Floor, front and back of a water bath for 80 °C; two flat 1.5 mm side sheets are welded on later. It carries up to 10 kg of water and is shaken at 300 rpm.

Datum: tray top, middle of the bath; x right, z up, in mm.
- It stands on a 3 mm mat, between corner posts that leave 369 x 321
- A rim with a soft gasket presses on its top edge at z 157
- Front pane: 342 x 130 glass, overlapping the opening by 5 all round, its middle at z 91
- Rear M12 fittings at (x,z): heater (±96,21), cut-out (0,21), probe (-32,56), floats (-64,70) and (-64,98), fill (60,144), drain at x 145, as low as its 18 mm nut allows
- Rear M16 overflow (90,111); 8 mm lamp grommet (-112,129)

Users clean it by hand. Build rate: 200 a year.

Folding floor, front and back from one sheet leaves only the two end seams to weld. At 200 a year that beats a drawn tank, which would need a press tool. The sheet is 304 stainless, 1.52 mm, laser-cut flat with all its openings and then bent twice.

The U is 320 mm deep and 365 mm long. With the side sheets it becomes 368 mm, so it drops between the posts with 0.5 mm on each side. Inside bends of 2 mm are easy to wipe.

The window is 332 x 120 mm with small corner radii. Only 6 mm of sheet remains above it, so that strip is weak until the rim is on.

The M12 holes are 12.3 mm and the overflow 16.3. The drain sits at z 18: its nut is 20.8 mm over corners and reaches down to 7.6, just above the bend, which ends at 6.5. The edges of sheet and window are broken by 0.3 mm for the hands that clean it.

The model, in FreeCAD:

```python
"""Tank body."""

import FreeCAD as App
import Part
from FreeCAD import Vector

SHEET = 1.52
BEND_R = 2
EDGE_BREAK = 0.3  # on cut edges that a hand meets


def grid(xs, ys):
    return [(x, y) for y in ys for x in xs]


def both(v):
    return -v, v


TANK_W, TANK_D, TANK_H = 368, 320, 157
MAT_T = 3  # cork under the tank: the tray warms by a third as much as the water
FRONT_WINDOW = 332
WINDOW_H = 120
SILL = 31
PORT_HOLE, WIDE_HOLE = 12.3, 16.3
HEATER_X, HEATER_H = 96, 21
TANK_PORTS = {"Cut-out": (0, HEATER_H), "Probe": (-32, 56), "Low": (-64, 70), "High": (-64, 98), "Drain": (145, 18), "Fill": (60, 144)}
HEATER_HOLES, TANK_OVERFLOW = grid(both(HEATER_X), (HEATER_H,)), (90, 111)
TANK_HOLES = HEATER_HOLES + list(TANK_PORTS.values())
LAMP_HOLE = (-112, 129)
LEAD_HOLE = 8


def bore(body, d, start, end, at):
    """Cuts holes along y at the (x, z) points "at"."""
    return body.cut([Part.makeCylinder(d / 2, end - start, Vector(x, start, z), Vector(0, 1, 0)) for x, z in at])


def trough(inset, r):
    """A block inset from the outside of the tank, with its lower edges along x rounded."""
    length = TANK_W - 2 * SHEET
    block = Part.makeBox(length, TANK_D - 2 * inset, TANK_H - MAT_T,
                         Vector(-length / 2, -TANK_D / 2 + inset, MAT_T + inset))
    bends = [e for e in block.Edges if e.BoundBox.XLength > 1 and e.CenterOfMass.z < TANK_H / 2]
    return block.makeFillet(r, bends)


def break_edges(sheet):
    """Chamfers the cut edges on both sides of a sheet; its cut faces are those that span the thickness."""
    rims = [e for face in sheet.Faces if all(abs(e.Length - SHEET) > 0.01 for e in face.Edges) for e in face.Edges]
    return sheet.makeChamfer(EDGE_BREAK, [e for e in rims if sum(e.isSame(other) for other in rims) == 1])


TANK_MID = (TANK_D - SHEET) / 2

tank = trough(0, BEND_R + SHEET).cut(trough(SHEET, BEND_R))

window = Part.makeBox(FRONT_WINDOW, SHEET + 2, WINDOW_H, Vector(-FRONT_WINDOW / 2, -TANK_D / 2 - 1, SILL))
corners = [e for e in window.Edges if e.BoundBox.YLength > 1]
tank = tank.cut(window.makeFillet(2, corners))

tank = break_edges(tank)
tank = bore(tank, PORT_HOLE, TANK_MID - 1, TANK_MID + 1, TANK_HOLES)
tank = bore(tank, WIDE_HOLE, TANK_MID - 1, TANK_MID + 1, [TANK_OVERFLOW])
tank = bore(tank, LEAD_HOLE, TANK_MID - 1, TANK_MID + 1, [LAMP_HOLE])

result = tank
Part.show(result)
```
